Each end of a flat bar on a climbing robot has to carry a video transmitter of 260 g, standing upright past the bar's end. One piece should do for both ends, four a year in all.

Origin is the middle of the bar's back face; x runs along the bar, y across it, h away from its back toward its front. The bar is 300 x 84 x 6 mm. It has M4 threads at x = 108, y = ±24, and plain holes at x = 136, y = ±24, through which M4 screws reach a converter on the front.

The transmitter's back faces the bar's end. Two M4 threads in it lie at y = -35 at one end of the bar and +35 when the piece is turned round, at h = 16 and 44. It sees rain, sun and some tugging at its leads.

The transmitter stands square to the bar, so a sheet bent once is enough: 3 mm 5052-H32, which folds without cracking, laser-cut with its holes and painted black.

The foot lies on the bar's back and is as wide as the bar, 84 mm. It reaches inward to x = 96 and has four 4.5 mm holes. Two take screws into the bar's threads; the other two share the converter's own screws, so no extra fixings are needed.

The leg rises past the bar's end with a 3 mm gap, which leaves room for the bend's inner radius of 3 mm. It is 56 mm high, 12 above the upper screws.

Holes at both y = -35 and +35 make the piece symmetrical, so the same part fits either end. At 260 g the load is only 2.6 N; the sheet is there to withstand tugs at the leads.

The part in build123d (millimetres):

```python
"""Transmitter angle."""

from functools import cache
from build123d import *

CLEAR = {3: 3.4, 4: 4.5, 5: 5.5, 6: 6.6, 8: 9, 12: 13}
THROUGH = 400
LOWER_BAR = (300, 84, 6)
ADAPTOR_X = (-136, -86, -48, 136)
ADAPTOR_SCREWS = 24
SENDER_HOLES = 14
ANGLE_SHEET, ANGLE_FOOT, ANGLE_LEG, ANGLE_SCREW, ANGLE_HOLES = 3, 96, 56, 108, (35, 30)  # holes: v, h over the bar's back
X = Vector(1, 0, 0)
Z = Vector(0, 0, 1)
DOWN = (Align.CENTER, Align.CENTER, Align.MAX)
BOTH = (-1, 1)


def facing(points, out):
    return [Plane(point, z_dir=out).location for point in points]


def drill(points, out, d, depth=THROUGH):
    """Holes into the face that looks toward out."""
    with Locations(*facing(points, out)):
        Cylinder(d / 2, depth, align=DOWN, mode=Mode.SUBTRACT)


def folded(points, thick, radius, plane):
    """Section of a bent sheet whose middle runs through the points; radius is the inner one."""
    with BuildSketch(plane) as section:
        with BuildLine():
            FilletPolyline(*points, radius=radius + thick / 2)
        trace(line_width=thick)
    return section.sketch


ANGLE_X = LOWER_BAR[0] / 2 + 2 * ANGLE_SHEET  # the outside of the angle's leg
ANGLE_LINE = [(ANGLE_FOOT, -ANGLE_SHEET / 2), (ANGLE_X - ANGLE_SHEET / 2, -ANGLE_SHEET / 2), (ANGLE_X - ANGLE_SHEET / 2, ANGLE_LEG)]


@cache
def make_transmitter_angle():
    v, h = ANGLE_HOLES
    with BuildPart() as angle:
        extrude(folded(ANGLE_LINE, ANGLE_SHEET, ANGLE_SHEET, Plane.XZ), LOWER_BAR[1] / 2, both=True)
        drill([(x, side * ADAPTOR_SCREWS, 0) for x in (ANGLE_SCREW, ADAPTOR_X[-1]) for side in BOTH], Z, CLEAR[4])
        drill([(ANGLE_X, i * v, h + j * SENDER_HOLES) for i in BOTH for j in BOTH], X, CLEAR[4], ANGLE_SHEET)
    return angle.part


result = make_transmitter_angle()
```
